In a delivery robot a small servo opens each locker door through a toothed belt. This part sits on the servo and drives the belt.

1. Servo horn: 20.5 mm across, with four M2 threads, 4 mm deep, on a 16 mm circle. Rated torque is 1 N m, and the servo's own driver is limited to that; without the limit it stalls at 4.1 N m.
2. Belt: HTD 3M, 9 mm wide, endless, 130 teeth, 100 N working pull. The driven pulley has 45 teeth and flanges, stands 138.6 mm away and must receive 1.5 N m.
3. The belt's track begins 6.5 mm above the horn's face and may be 10 mm wide.
4. The belt goes on last, with both pulleys already in place.
5. Screws are M2 x 12 cap screws, driven from the belt's side.
6. Indoors, dry; 800 a year.

From 1 N m to 1.5 N m on 45 teeth means 30 teeth here. The pitch radius is 14.3 mm, so the belt pulls 70 N of its 100. Without the servo's limit a jammed door would raise that to 4.1 N m / 14.3 mm = 286 N, so the limit must be set before the door first runs.

At 800 a year, with fine teeth and a deep recess for the screws, I sinter it from PA12 powder: no tool and no tooth cutting. There are no flanges, so that the endless belt slides on from the end. The driven pulley's flanges keep it in line. The track is 9.6 mm wide.

A 20.5 mm hub, as wide as the horn, lifts the teeth by 6.5 mm. The four screws pass through 9 mm of nylon and leave 3 mm of thread in the horn. Their heads sit in a 21 mm recess, which still leaves about 2 mm of rim under the tooth gaps. The torque puts 1 N m / (4 x 8 mm) = 31 N on each screw. The belt's side pull, at most 100 N in one run and 30 N in the other, adds 130 N / 4 = 33 N. So a screw carries at most 64 N, which is little for M2.

The part in CadQuery (millimetres):

```python
"""Servo pulley. The teeth begin at z = 0; the horn's face is at z = -6.5."""

import math
import cadquery as cq

HORN_D = 20.5
HORN_PCD = 16
BELT_PITCH = 3
SMALL_TEETH = 30
BELT_PLD = 0.38
PULLEY_HUB = 6.5
PULLEY_FACE = 9.6
HORN_GRIP = 9
CLEAR = {2: 2.2, 2.5: 2.8, 3: 3.4, 4: 4.5, 5: 5.5, 6: 6.6, 8: 9}  # clearance holes


def pulley_r(teeth):
    return teeth * BELT_PITCH / (2 * math.pi) - BELT_PLD


def toothed_rim(teeth):
    """HTD 3M teeth. A servo's pulley has no flanges, so that the endless belt slides on."""
    return (
        cq.Workplane("XY")
        .circle(pulley_r(teeth))
        .extrude(PULLEY_FACE)
        .polarArray(pulley_r(teeth) + 0.15, 0, 360, teeth)
        .slot2D(1 + 1.9, 1.9)
        .cutBlind(PULLEY_FACE)
    )


pulley = (
    toothed_rim(SMALL_TEETH)
    .union(cq.Workplane("XY").circle(HORN_D / 2).extrude(-PULLEY_HUB))
    .copyWorkplane(cq.Workplane("XY", origin=(0, 0, PULLEY_FACE)))
    .polarArray(HORN_PCD / 2, 45, 360, 4)
    .hole(CLEAR[2] + 0.1)
    .copyWorkplane(cq.Workplane("XY", origin=(0, 0, PULLEY_FACE)))
    .hole(HORN_PCD + 5, PULLEY_FACE - (HORN_GRIP - PULLEY_HUB))
)

result = pulley
```
